Between the base cover and the torso of a lobby robot there is an open belt, which this part closes in a contrasting grey. From the floor point midway between the wheels (x forward, z up), the base cover's top edge climbs from z 374 at x 260 to z 514 at x -195. From that edge a sloping top runs inward to an opening between x -105 and 224, 140 mm to each side. Behind x -175 the cover is a separate piece, which pulls off backward for service. The torso's lower edge climbs from z 412 at x 257 to z 647 at x -47. The cover is 243 mm to each side at z 390 and 218 at z 545; the torso is 232 at z 470 and 221 at z 640. Seams should stay under 1 mm. The cover has raised bosses with holes for M4 screws from below, which end at (239, ±60, 394) and (-122, ±60, 518). Later a frame with a foot of 226 x 270 mm, centred at x 105, is lowered through the middle. 1,000 a year, wiped daily.

The belt curves in every direction and is always in view, so it is one ABS moulding, coloured grey in the material, with side walls 3.5 mm thick.

At the front and sides the skin blends from 1 to 4 mm inside the cover's outline into the torso's. At the rear it starts on the cover's top, 40 mm ahead of the edge, and leaves the rear piece free to come off. A sloping top, about 4.1 mm thick at the front and 3.1 mm at the rear, turns inward under the torso's edge and stiffens the ring. The opening in it is 236 x 336 mm with 40 mm corners: the frame's foot passes with 4 mm behind, 6 mm in front and 33 mm at each side.

Four bosses point straight down to the cover's screw holes, so no fastener shows and the bosses draw with the tool. Each takes a brass M4 insert with an 8 mm flange that ends at the cover's surface. The screw then clamps the cover against brass and can't pull the insert out of the plastic. The hole keeps a plain taper through the insert's seat: 4.8 mm at the flange and 4.6 mm at the insert's end. In a seat 5 mm wide, as wide as the insert, no plastic would melt into its knurl and it would turn with the screw. The gate sits at the front of the lower edge.

The model, in build123d:

```python
"""Hip band."""

import math
from bisect import bisect
from functools import cache
from itertools import accumulate
from typing import NamedTuple
from build123d import *

Z = Vector(0, 0, 1)
SIDES = (1, -1)  # left, right


def tan(degrees):
    return math.tan(math.radians(degrees))


WALL = 3.5
SEAM = 0.8  # gap between two shells
PIN_DRAFT = 0.6
BOSS_D, INSERT, INSERT_FLANGE = 9.4, (5, 8), (8, 0.8)  # boss for an M4 heat-set insert, whose flange takes the clamping force
BAND_ROWS = [(360, -266, 259.5, 243, 100, 100, 124, 124), (410, -228, 258, 239, 104, 104, 120, 120), (505, -152, 256, 229, 108, 108, 105, 105),
             (585, -91, 254, 214, 104, 116, 90, 90), (665, -38, 252, 190, 90, 130, 80, 80)]
COVER_TOP = [(420, 345), (280, 370), (164, 398), (73, 423), (-28, 456), (-109, 486), (-220, 522), (-420, 580)]  # seen from the side
BAND_TOP = [(420, 345), (280, 401), (186, 447), (126, 488), (55, 546), (-5, 604), (-60, 660), (-420, 1060)]
BAND_WINDOW = (-12, 224, 168, 40)
BAND_SCREWS = [(x, side * 60, z) for x, z in ((239, 394), (-122, 518)) for side in SIDES]
SPLIT_LEAN, SPLIT_X, SPLIT_Z = 9, 73, 878  # the seam between the torso's front and back


def split_x(z):
    return SPLIT_X - (z - SPLIT_Z) * tan(SPLIT_LEAN)


def resampled(rows, count):
    """Rows at even steps, on curves that pass through the given ones and never overshoot them."""
    steps = [math.hypot(b[0] - a[0], max(abs(v - u) for u, v in zip(a[1:4], b[1:4]))) for a, b in zip(rows, rows[1:])]
    rates = [[(v - u) / h for u, v in zip(a, b)] for a, b, h in zip(rows, rows[1:], steps)]
    slopes = [rates[0], *([2 * p * q / (p + q) if p * q > 0 else 0 for p, q in zip(a, b)] for a, b in zip(rates, rates[1:])), rates[-1]]
    run, out = [0, *accumulate(steps)], []
    for s in (run[-1] * i / (count - 1) for i in range(count)):
        k = min(bisect(run, s), len(steps)) - 1
        h, t = steps[k], (s - run[k]) / steps[k]
        out.append([(1 + 2 * t) * (1 - t) ** 2 * a + t * (1 - t) ** 2 * h * p + t * t * (3 - 2 * t) * b + t * t * (t - 1) * h * q
                    for a, b, p, q in zip(rows[k], rows[k + 1], slopes[k], slopes[k + 1])])
    return out


def read_off(curve, at):
    """The value of a curve of rising (place, value) pairs."""
    k = min(max(bisect([p[0] for p in curve], at), 1), len(curve) - 1)
    (a, u), (b, v) = curve[k - 1], curve[k]
    return u + (v - u) * (at - a) / (b - a)


def inset_rows(rows, wall, count, lid=False):
    """The rows of the surface that lies one wall further in; with lid, it ends one wall below the last row."""
    if not wall:
        return resampled(rows, count)
    fine = resampled(rows, 8 * (count - 1) + 1)
    near = [(fine[max(k - 1, 0)], fine[min(k + 1, len(fine) - 1)]) for k in range(len(fine))]
    curves = []
    for column, way in ((1, wall), (2, -wall), (3, -wall)):
        tilts = [math.atan2(b[column] - a[column], b[0] - a[0]) for a, b in near]
        curves.append([(row[0] - way * math.sin(t), row[column] + way * math.cos(t)) for row, t in zip(fine, tilts)])
    levels = [p[0] for p in curves[2][::8]]
    if lid:
        levels = [levels[0] + (z - levels[0]) * (rows[-1][0] - wall - levels[0]) / (levels[-1] - levels[0]) for z in levels]
    rest = [[(row[0], row[column]) for row in fine] for column in range(1, len(rows[0]))]
    out = []
    for z in levels:
        inner, outer = [read_off(c, z) for c in curves], [read_off(c, z) for c in rest]
        gaps = [abs(a - b) for a, b in zip(inner, outer)]
        corners = [max(r - gap, 1) for r, gap in zip(outer[3:], (gaps[0], gaps[2], gaps[1], gaps[2]))] if len(outer) > 4 else outer[3:]
        out.append((z, *inner, *corners))
    return out


def quadrant(start, corner, end, fullness=math.sqrt(0.5)):
    return Edge.make_bezier(start, corner, end, weights=[1, fullness, 1])


def rounded_section(z, rear, front, half, rear_x, rear_y, front_x, front_y, draft=0):
    """A level section with four elliptic corners; with draft, its sides slant through the torso's seam."""
    side = lambda x: half - tan(draft) * (x - split_x(z))
    left = [[(front, side(front) - front_y), (front, side(front)), (front - front_x, side(front - front_x))],
            [(rear + rear_x, side(rear + rear_x)), (rear, side(rear)), (rear, side(rear) - rear_y)]]
    corners = [[(x, y, z) for x, y in c] for c in left] + [[(x, -y, z) for x, y in c[::-1]] for c in left[::-1]]
    return Wire([edge for a, b in zip(corners, corners[1:] + corners[:1]) for edge in (quadrant(*a), Edge.make_line(a[2], b[0]))])


def lofted(rows, wall=0, count=24, lid=False, section=rounded_section, **shape):
    return Solid.make_loft([section(*row, **shape) for row in inset_rows(rows, wall, count, lid)])


def side_prism(*runs):
    """A shape seen from the side, right through the robot. Each run of points is a line or a smooth curve; lines join the runs."""
    with BuildPart() as prism:
        with BuildSketch(Plane.XZ):
            with BuildLine():
                for run, following in zip(runs, runs[1:] + runs[:1]):
                    if len(run) > 1:
                        Spline(*run) if len(run) > 2 else Line(*run)
                    Line(run[-1], following[0])
            make_face()
        extrude(amount=400, both=True)
    return prism.part


def shifted(points, dx=0, dz=0):
    return [(x + dx, z + dz) for x, z in points]


def under(curve, dz=0):
    return side_prism(shifted(curve, dz=dz), [(curve[-1][0], 0), (curve[0][0], 0)])


def over(curve, dz=0):
    return side_prism(shifted(curve, dz=dz), [(curve[-1][0], 1600), (curve[0][0], 1600)])


def window(plane, length, width, radius, start, end, taper=0):
    """A rounded prism along a plane's normal."""
    return extrude(plane.offset(start) * RectangleRounded(length, width, radius), end - start, taper=-taper)


class Form(NamedTuple):
    """A moulded shell: skin less room, within keep. The core forms room and bosses, the cavity the dents, and each slide its side cuts."""
    skin: Solid
    room: Solid
    keep: Solid
    bosses: list = []
    dents: list = []
    slides: list = []  # (direction, cuts)
    machined: list = []

    def hollow(self):
        return self.room.cut(*self.bosses) if self.bosses else self.room


def shell_of(form):
    """Builds a moulded shell, feature by feature, in the current part."""
    add(form.skin)
    add(form.keep, mode=Mode.INTERSECT)
    for dent in form.dents:
        add(dent, mode=Mode.SUBTRACT)
    add(form.hollow(), mode=Mode.SUBTRACT)
    for cut in [*(cut for _, cuts in form.slides for cut in cuts), *form.machined]:
        add(cut, mode=Mode.SUBTRACT)


def pin(x, y, start, end, d, draft=PIN_DRAFT):
    """A drafted round along z: d across at start, growing toward end."""
    plane = Plane((x, y, start), z_dir=Z if end > start else -Z)
    length = abs(end - start)
    return Solid.make_cone(d / 2, d / 2 + length * tan(draft), length, plane) if draft else Solid.make_cylinder(d / 2, length, plane)


def insert_hole(x, y, mouth, end):
    """The hole for an insert, from the face of its flange; it is narrower than the insert, whose knurl melts into it."""
    flange = pin(x, y, mouth, mouth + math.copysign(INSERT_FLANGE[1], end - mouth), INSERT_FLANGE[0] + 0.2, 0)
    return pin(x, y, mouth, end, INSERT[0] - 0.2, -PIN_DRAFT).fuse(flange)


def boss(x, y, tip, root):
    """A boss that stands on the wall at root and is cored down to it; the flange of its insert stands proud, and ends at tip."""
    return pin(x, y, tip + math.copysign(INSERT_FLANGE[1], root - tip), root, BOSS_D) - insert_hole(x, y, tip, root)


def opening(rear, front, half, radius):
    """The window that the frame passes through."""
    return window(Plane(((rear + front) / 2, 0, 0)), front - rear, 2 * half, radius, 300, 700)


@cache
def band_form():
    bosses = [boss(x, y, z, z + 60) for x, y, z in BAND_SCREWS]
    skin, room = lofted(BAND_ROWS) & under(BAND_TOP), lofted(BAND_ROWS, WALL) & under(BAND_TOP, -WALL - 1)
    return Form(skin, room, over(COVER_TOP, SEAM / 2), bosses, [opening(*BAND_WINDOW)])


form = band_form()
with BuildPart() as band:
    shell_of(form)

result = band.part
```
